Two of these rails, side by side, form a bridge that is pushed by hand, so weight matters. Each is held by saddles at two supports 3,000 mm apart and carries two carriages 840 mm apart.

Each carriage has four wheels, 48 mm in diameter, standing 12 to 26 mm either side of the middle of a 10 mm hanging plate. 16 mm guide rollers run in line with that plate. Normal load is 1,925 N per carriage, and sag should stay under 12 mm. In a bump both carriages can press down with 7 kN at mid-span, and one can lift with 6.5 kN near a support.

Heights count from the underside. M12 cross bolts pass 40 mm either side of each support at 72 mm, and 40 mm outside it at 38 mm. At each end two more pass 1,760 mm from the middle, at 38 and 72 mm. M12 slot nuts, 22 mm wide, hold fittings on top. End covers need M6 threads. 40 a year, indoors.

A hollow aluminium extrusion gives track, guide slot and nut slot in one section, with only sawing, drilling, tapping and painting left to do. In 6063-T6 it weighs about 7 kg/m.

The section is 80 × 100 mm with 4 mm outer walls. The wheels run on 12 mm thick flanges. The slot between them is 17 mm, 1 mm more than the guide rollers. The chamber's roof is only 2 mm above the wheels, so a lifting carriage is caught at once. A T-slot on top takes the M12 nuts.

The second moment of area is about 2.9 million mm⁴. With the carriages in the middle the rail sags about 10 mm, its own weight included. The bump bends it with 7 kN × 1.08 m = 7.6 kN m, which is roughly 140 MPa.

At 3,600 mm it leaves 40 mm beyond the outermost bolts. The cross holes are 12.5 mm. Three round ports run through the section, and are opened to M6 for 18 mm at each end, so the covers need no extra blocks.

The model, in build123d:

```python
"""Bridge rail. Its length runs along z, from the middle; its height runs along y, from the underside."""

from build123d import *

BOTH = (-1, 1)
RAIL_W, RAIL_H, RAIL_WALL, RAIL_R = 80, 100, 4, 8
RAIL_SLOT, TRACK, ROOF = 17, 12, 62  # inner chambers
T_SLOT = 24
T_MOUTH = 13
T_FLOOR = 80
T_LIP = 94
STOP_V, STOP_IN, SADDLE_V = 38, 40, 72
PORTS, PORT_D = [(-24, 6), (24, 6), (0, SADDLE_V)], 5
RUNWAY_X = (-1200, 1800)
BRIDGE_L = 3600
SPAN = RUNWAY_X[1] - RUNWAY_X[0]
CHEEK_BOLT = 40


def facing(way, x, y, z, spin=0):
    """A place whose z points up, down, front (-y), back, left (-x) or right; on the four sides its y stays upright."""
    z_dir, x_dir = {"up": ((0, 0, 1), (1, 0, 0)), "down": ((0, 0, -1), (1, 0, 0)), "front": ((0, -1, 0), (1, 0, 0)),
                    "back": ((0, 1, 0), (-1, 0, 0)), "left": ((-1, 0, 0), (0, -1, 0)), "right": ((1, 0, 0), (0, 1, 0))}[way]
    return Location(Plane((x, y, z), x_dir, z_dir)) * Rot(0, 0, spin)


def rail_section():
    """Carriage chamber with running flanges, three screw ports, two side chambers, and a T-slot on top."""
    inner, low = RAIL_W - 2 * RAIL_WALL, (Align.CENTER, Align.MIN)
    duct = inner / 2 - T_SLOT / 2 - RAIL_WALL
    with BuildSketch() as section:
        RectangleRounded(RAIL_W, RAIL_H, RAIL_R, align=low)
        with Locations((0, TRACK)):
            RectangleRounded(inner, ROOF - TRACK, 3, align=low, mode=Mode.SUBTRACT)
        Rectangle(RAIL_SLOT, 2 * TRACK, align=low, mode=Mode.SUBTRACT)
        with Locations((0, T_FLOOR)):
            RectangleRounded(T_SLOT, T_LIP - T_FLOOR, 1, align=low, mode=Mode.SUBTRACT)
            Rectangle(T_MOUTH, RAIL_H, align=low, mode=Mode.SUBTRACT)
        with Locations((0, ROOF + RAIL_WALL)), GridLocations(inner - duct, 0, 2, 1):
            RectangleRounded(duct, RAIL_H - ROOF - 2 * RAIL_WALL, 8, align=low, mode=Mode.SUBTRACT)
        with Locations(*PORTS):
            Circle(PORT_D / 2, mode=Mode.SUBTRACT)
    return section.sketch


def rail_stops(length, far=STOP_IN):
    return [far - length / 2, length / 2 - STOP_IN]


def rail(length, far=STOP_IN, more=()):
    with BuildPart() as piece:
        extrude(rail_section(), length / 2, both=True)
        with Locations(*[(u, v, s * length / 2) for u, v in PORTS for s in BOTH]):
            Hole(6 / 2, depth=18)
        with Locations(*[facing("right", 0, v, z) for v, z in [(STOP_V, z) for z in rail_stops(length, far)] + list(more)]):
            Hole(12.5 / 2, depth=RAIL_W)
    return piece.part


def cheek_holes(hand):
    return [(hand * CHEEK_BOLT, STOP_V)] + [(s * CHEEK_BOLT, SADDLE_V) for s in BOTH]


saddles = [(v, s * SPAN / 2 + u) for s in BOTH for u, v in cheek_holes(s)]

result = rail(BRIDGE_L, more=saddles + [(SADDLE_V, z) for z in rail_stops(BRIDGE_L)])
```
